Under the table of a large milling machine run steel cross tubes, 100 mm wide and 200 mm high. Each stands on three levelling wedges that are anchored to the shop floor. This part joins tube and wedge.

Requirements, measured from the tube's centre line, with y across the tube:

- The tube's flat underside is 100 mm above the floor. The wedge's top is 80 mm above it when set.
- The wedge is 115 mm wide along the tube and reaches from y = -80 to y = 170.
- An M20 anchor bolt rises through the wedge at y = 90. It hangs from this part until it is grouted into the floor. Its nut, 30 mm across flats, must be turned with the tube in place.
- The tube brings 45 kN down, from table and work.
- The wedge is adjusted under load during levelling.
- 252 are needed a year.

Tube and wedge leave 20 mm between them, so a 20 mm S235 plate fills the gap. It is laser-cut and welded under the tube.

The load goes straight down: the wedge lies under the whole width of the tube, and 45,000 / (100 x 115) is only 4 MPa. The anchor merely clamps, so it can stand to one side where a spanner reaches it. At y = 90 the nut's corners stay 23 mm clear of the tube.

The plate runs from y = -70 to 130. That leaves a 20 mm ledge for the weld on the far side, and 29 mm of metal beyond the 22 mm bolt hole. Along the tube it is 120 mm, just over the wedge's width. The one hole is round, with 2 mm of play. That is too little to meet an anchor already set in concrete, but enough here, as the bolt hangs in the hole while it is grouted.

CAD program (build123d, mm):

```python
"""Tube foot."""

from build123d import *

CLEAR = {3: 3.4, 4: 4.5, 5: 5.5, 6: 6.6, 8: 9, 10: 11, 12: 13.5, 16: 17.5, 20: 22, 24: 26}  # ISO 273 medium
SLAB = 20
CROSS_W = 100
ANCHOR_D = 20
TUBE_ANCHOR = 90
FOOT_W = 120


def span(x0, x1, y0, y1, mode=Mode.ADD):
    with Locations(((x0 + x1) / 2, (y0 + y1) / 2)):
        Rectangle(abs(x1 - x0), abs(y1 - y0), mode=mode)


def holes(points, d):
    with Locations(*points):
        Circle(d / 2, mode=Mode.SUBTRACT)


with BuildPart() as foot:
    with BuildSketch():
        span(-FOOT_W / 2, FOOT_W / 2, -CROSS_W / 2 - 20, TUBE_ANCHOR + 40)
        holes([(0, TUBE_ANCHOR)], CLEAR[ANCHOR_D])
    extrude(amount=SLAB / 2, both=True)

result = foot.part
```
